On each side of a robot's wrist fork a domed cover shuts in a belt drive, and one seal lies under each, 1,600 a year. Seen from the side with the wrist axis as zero and the forearm running down, the fork's outline is made of arcs of 37 mm radius at (0, 0), 20 mm at (±27, -82) and 22 mm at (±25, -116) and their tangents; the cover's rim starts 1.2 mm inside that outline, where the fork's drafted side meets its flat face, and is 3.5 mm wide, with M3 screws at (0, 28.5), (±32, -30), (±37, -72) and (0, -130.5). It meets paint mist and washing water, and the covers come off to set the belts.

The rim is only 3.5 mm wide, too narrow for a groove and cord, so a flat gasket does the sealing. It is NBR, 1 mm thick and squeezed to 0.8 mm.

The frame starts 1.4 mm inside the fork's outline, 0.2 mm back from the cover's edge. It is 3.6 mm wide and covers the rest of the rim. Rubber keeps its volume, so the squeeze from 1 to 0.8 mm widens the strip by a quarter, about 0.45 mm on each side, and a bead of about 0.25 mm stands out of the joint. That does the seal no harm; to keep the rubber inside the cover's edge, the frame would have to start 1.7 mm inside the outline. A strip this thin would tear at a screw, so it widens to a pad of 5 mm radius round each of the six 3.2 mm holes. The screws then also keep the limp frame in place while the cover goes on.

Both the outline and the holes are symmetrical, so one steel-rule die serves both sides of the fork, and either face can go up.

CAD program (FreeCAD, mm):

```python
"""Fork gasket."""

import math
import FreeCAD as App
import Part
from FreeCAD import Vector

GASKET = 1
FORK_SIDE = [(0, 0, 37), (-27, -82, 20), (-25, -116, 22), (25, -116, 22), (27, -82, 20)]
FORK_COVER_HOLES = [(0, -130.5), (-37, -72), (37, -72), (-32, -30), (32, -30), (0, 57 / 2)]  # the last goes through a round flange that lies flush in the fork's face, round the wrist axis


def band(circles, inset=0.0):
    """The face inside a band laid anticlockwise round circles (u, v, radius)."""
    rounds = [(Vector(u, v, 0), r - inset) for u, v, r in circles]
    pairs = list(zip(rounds, rounds[1:] + rounds[:1]))
    normals = [math.atan2(b.y - a.y, b.x - a.x) + math.asin((ra - rb) / (b - a).Length) - math.pi / 2 for (a, ra), (b, rb) in pairs]

    def out(angle, r):
        return Vector(r * math.cos(angle), r * math.sin(angle), 0)

    edges = []
    for k, ((a, ra), (b, rb)) in enumerate(pairs):
        come, go = normals[k - 1], normals[k]
        turn = (go - come) % (2 * math.pi)
        edges.append(Part.Arc(a + out(come, ra), a + out(come + turn / 2, ra), a + out(go, ra)).toShape())
        edges.append(Part.LineSegment(a + out(go, ra), b + out(go, rb)).toShape())
    return Part.Face(Part.Wire(edges))


def gasket(outside, inside, points, m):
    """A frame with a pad round each screw."""
    up = Vector(0, 0, GASKET)
    pads = [Part.makeCylinder(m / 2 + 3.5, GASKET, Vector(x, y, 0)) for x, y in points]
    holes = [Part.makeCylinder((m + 0.2) / 2, GASKET, Vector(x, y, 0)) for x, y in points]
    opening = inside.extrude(up).cut(pads)
    return outside.extrude(up).cut(opening).cut(holes).removeSplitter()


result = gasket(band(FORK_SIDE, 1.4), band(FORK_SIDE, 5), FORK_COVER_HOLES, 3)
Part.show(result)
```
